One plate is to hold a gear motor and the brush shaft that it rocks, in a screw feeder. Datum: the brush shaft's axis, on the hopper wall that the plate lies against; z points away from the wall.

- Bearing of the brush shaft: a bronze bush, 12.04 mm outside, pressed in from the front.
- Motor: axis at x = -106, behind the plate and beside the hopper, 37 mm in diameter. It has a 12 mm boss, 6 mm high, and four M3 threads on a 22 mm square.
- Hopper wall: sheet 1.52 mm thick, ending at x = -84, with 4.5 mm holes at x = -40 and 20. M4 screws come through from inside.
- Levers turn in front, from z = 9. A rod joins them at z = 21 and pulls with up to 125 N.
- The distance between the two axes must not change.
- 120 a year.

Thin hopper sheet can't hold two axes 106 mm apart under a pulsing rod, so the plate carries both and the wall only carries the plate.

It is 8 mm thick: 1 mm less than the levers allow, deeper than the motor's 6 mm boss, and enough thread for the M4 screws. It measures 155 x 40 mm and runs past the hopper's edge, so the motor hangs beside the hopper. The rod works 17 mm in front of the plate's middle and bends it with 125 x 0.017 = 2.1 N m. Across the bush's hole, where 28 mm of width is left, that gives about 7 MPa.

- **Bush:** a 12 mm hole, 0.04 mm tight, chamfered at the front, where the bush enters.
- **Motor:** a 12.2 mm hole centres the boss. The four M3 heads sink into the front face, out of the crank's way.

The piece is 6061-T6 plate, milled from the front only, so that both axes are bored in one setting. It is anodised.

The model, in FreeCAD:

```python
"""Brush plate."""

import FreeCAD as App
import Part
from FreeCAD import Vector

UP, DOWN = Vector(0, 0, 1), Vector(0, 0, -1)
BOTH = (-1, 1)
CLEAR = {3: 3.4, 4: 4.5, 5: 5.5, 6: 6.6, 8: 9.0}
COUNTERBORE = {3: (6.2, 3.5), 4: (7.8, 4.5), 5: (9, 5.5), 6: (11, 6.5), 8: (14, 8.5)}
TRACK_X = 190
CRANK_X = 84
BRUSH_PLATE_SCREWS = (-40, 20)
BRUSH_MOTOR_SCREWS = [(a * 11, b * 11) for a in BOTH for b in BOTH]
DECK_T = 8


def holes(d, points, way, depth):
    return [Part.makeCylinder(d / 2, depth, Vector(*p), way) for p in points]


def counterbored(m, points, way, depth):
    d, seat = COUNTERBORE[m]
    return holes(CLEAR[m], points, way, depth) + holes(d, points, way, seat)


def lead_in(d, points, way, size=0.4):
    """A 45 degree chamfer at the mouth of a bore."""
    return [Part.makeCone(d / 2 + size, d / 2, size, Vector(*p), way) for p in points]


motor = CRANK_X - TRACK_X
plate = Part.makeBox(30 - (motor - 19), 40, DECK_T, Vector(motor - 19, -20, 0))
corners = [e for e in plate.Edges if e.BoundBox.ZLength > DECK_T / 2]
plate = plate.makeFillet(4, corners)

cuts = holes(12, [(0, 0, 0)], UP, DECK_T)
cuts += lead_in(12, [(0, 0, DECK_T)], DOWN, 0.3)
cuts += holes(12.2, [(motor, 0, 0)], UP, DECK_T)
cuts += counterbored(3, [(motor + x, y, DECK_T) for x, y in BRUSH_MOTOR_SCREWS], DOWN, DECK_T)
cuts += holes(4, [(x, 0, 0) for x in BRUSH_PLATE_SCREWS], UP, DECK_T)
for tool in cuts:
    plate = plate.cut(tool)

result = plate.removeSplitter()
Part.show(result)
```
